This is a long structural member of a toy rover built on a 9 mm grid. Two copies are chassis beams and two carry the cabin.

- It fills nine cells in a row, within 81 × 9 × 9 mm, with other members in the next cells.
- Measured from the centre of the first cell, pins cross it at 0, 18, 36, 54 and 72 mm in one direction, and at 9, 27, 45 and 63 mm at right angles to that.
- The pins are 5.08 mm thick. Each has a 6 mm collar at one mouth and spring barbs, 5.76 mm over, at the other, with 7.06 mm between them. The set's standard hole is 5 mm with 6.2 mm seats, 0.9 mm deep.
- Pins go in and out with about 30 N, many times.
- At 26 mm, a steering stop 4.4 mm long presses with 17 N on the top 1.8 mm of one side.
- Indoor use by children. 400,000 a year.

Nine crossed holes in a solid bar would leave thick lumps that sink as they cool. I mould the beam in ABS, 80.8 × 8.8 × 8.8 mm, which leaves 0.1 mm to each cell border. Beside every hole, a pocket 2.4 mm deep on each closed face bares a barrel of 7 mm diameter, so the wall round the 5 mm bore is 1 mm. A 1 mm rib crosses each pocket. Straight walls would drag on the steel, so those of the pockets and ribs have 1° of draft: 0.04 mm a side over the 2.4 mm, and a rib widens to 1.06 mm at its root.

Seats 0.9 mm deep at both mouths leave a 7.0 mm land, which the pin's 7.06 mm grip spans with little play. The crossed holes need two mould halves and a slide on each side, which 400,000 a year easily carry.

The pockets stop 1.3 mm short of the edges. The steering stop meets that strip: 17 N on 1.3 × 4.4 mm is 3 MPa.

The part in build123d (millimetres):

```python
"""Square beam 9.

x runs along the beam from the centre of its first cell. In the chassis +y is up, and the steering stop presses on a z face.
"""

import math
from functools import cache
from build123d import *

PITCH = 9
GAP = 0.1  # a piece ends this far inside its grid cell
WIDTH = PITCH - 2 * GAP
DRAFT, POCKET_DRAFT, OPEN_DRAFT = 0.6, 1, 2  # on faces that fit, in pockets, and in seats
LEAN = math.tan(math.radians(DRAFT))
HOLE_D, NOTCH = 5, (6, 1.5)
SEAT_D, SEAT_NOTCH, SEAT_DEPTH = 6.2, (6.8, 2.6), 0.9
POCKET, POCKET_DEPTH, BARREL_D, RIB = (6.6, 6.2), 2.4, 7, 1
AXLE_D, AXLE_ARM = 4.8, 1.8
CROSS_PLAY = 0.03  # a side: an axle slides in a cross hole, whose flanks take the torque
GRIP_RIB, GRIP_AT, GRIP = (0.2, 1.2), 1.6, 0.03  # four small ribs hold an axle in a cross hole, which this beam doesn't have
LEAD_IN = 0.4
X = Vector(1, 0, 0)
Y = Vector(0, 1, 0)
UP = (Align.CENTER, Align.CENTER, Align.MIN)


def drafted(shape, start, end, taper=DRAFT):
    """A sketch at z = start that narrows by its draft on the way to z = end."""
    with BuildPart() as body:
        with BuildSketch(Plane.XY.offset(start)):
            add(shape)
        extrude(amount=end - start, taper=taper)
    return body.part


def disc(d):
    return Face(Wire.make_circle(d / 2))


def slot(length, width):
    with BuildSketch() as shape:
        SlotOverall(length, width)
    return shape.sketch


@cache
def pin_hole(length=WIDTH, play=0.0):
    """A notched hole along z, with a seat for a collar or barb at each mouth; play widens it."""
    with BuildPart() as hole:
        for mouth, way in ((length / 2, -1), (-length / 2, 1)):
            for shape in (disc(HOLE_D + play + length * LEAN), slot(*NOTCH)):
                add(drafted(shape, mouth, 0))
            for shape in (disc(SEAT_D + play), slot(SEAT_NOTCH[0] + play, SEAT_NOTCH[1])):
                add(drafted(shape, mouth, mouth + way * (SEAT_DEPTH + play / 2), OPEN_DRAFT))
    return hole.part


@cache
def grip_ribs():
    """Four ribs about z = 0 that stand into a cross hole, two in each of two opposite corners; each has a ramp all round."""
    (wide, long), wall = GRIP_RIB, AXLE_ARM / 2 + CROSS_PLAY
    with BuildPart() as rib:
        for y, spread in ((AXLE_ARM / 2 - GRIP, 0), (wall + CROSS_PLAY, 0.4)):
            with BuildSketch(Plane.XZ.offset(-y)):
                with Locations((GRIP_AT, 0)):
                    Rectangle(wide + spread, long + 2 * spread)
        loft(ruled=True)
    with BuildPart() as ribs:
        with PolarLocations(0, 2):
            add([rib.part, rib.part.mirror(Plane((0, 0, 0), z_dir=X - Y))])
    return ribs.part


@cache
def cross_hole(bottom, top, land=None, ribs=None, play=CROSS_PLAY):
    """A cross-shaped hole along z, with a lead-in at each mouth; a long one has draft beyond its straight land.
    ribs: the heights at which it grips, in the middle of the land if none are named."""
    low, high = land or (bottom + LEAD_IN, top - LEAD_IN)
    with BuildPart() as hole:
        for sides in ((AXLE_D, AXLE_ARM), (AXLE_ARM, AXLE_D)):
            with Locations((0, 0, low)):
                Box(*(s + 2 * play for s in sides), high - low, align=UP)
            for mouth, throat, edge in ((top, top - LEAD_IN, high), (bottom, bottom + LEAD_IN, low)):
                grown = 2 * (abs(throat - edge) * LEAN + play)
                if throat != edge:
                    add(drafted(Face.make_rect(*(s + grown for s in sides)), throat, edge))
                add(drafted(Face.make_rect(*(s + grown + LEAD_IN for s in sides)), mouth, throat, math.degrees(math.atan(0.5))))
        for z in [(low + high) / 2] if ribs is None else ribs:
            with Locations((0, 0, z)):
                add(grip_ribs(), mode=Mode.SUBTRACT)
    return hole.part


@cache
def barrel_pocket(longer=0):
    """The pocket in a square beam's top that bares the barrel of a hole along y, and its rib; it may reach further toward +y."""
    with BuildPart() as pocket:
        with Locations((0, longer / 2, 0)):
            add(drafted(Face.make_rect(POCKET[0], POCKET[1] + longer), WIDTH / 2, WIDTH / 2 - POCKET_DEPTH, POCKET_DRAFT))
        Cylinder(BARREL_D / 2, WIDTH, rotation=(90, 0, 0), mode=Mode.SUBTRACT)
        add(drafted(Face.make_rect(WIDTH, RIB), BARREL_D / 2 + 0.3, 0, -POCKET_DRAFT), mode=Mode.SUBTRACT)  # widens toward its root
    return pocket.part


holes = 9
keyed = False

cells = [Location((k * PITCH, 0, 0), (90 * (k % 2), 0, 0)) for k in range(holes)]
with BuildPart() as beam:
    with BuildSketch():
        with Locations(((holes - 1) * PITCH / 2, 0)):
            RectangleRounded(holes * PITCH - 2 * GAP, WIDTH, 0.3)
    extrude(amount=WIDTH / 2, both=True, taper=DRAFT)
    with Locations(*cells[:holes - keyed]):
        add(pin_hole(), mode=Mode.SUBTRACT)
    if keyed:
        with Locations(cells[-1]):
            add(cross_hole(-WIDTH / 2, WIDTH / 2, (-2.5, 2.5)), mode=Mode.SUBTRACT)
    with Locations(*cells):
        with Locations(Rotation(90, 0, 0), Rotation(-90, 0, 0)):
            add(barrel_pocket(), mode=Mode.SUBTRACT)

result = beam.part
```
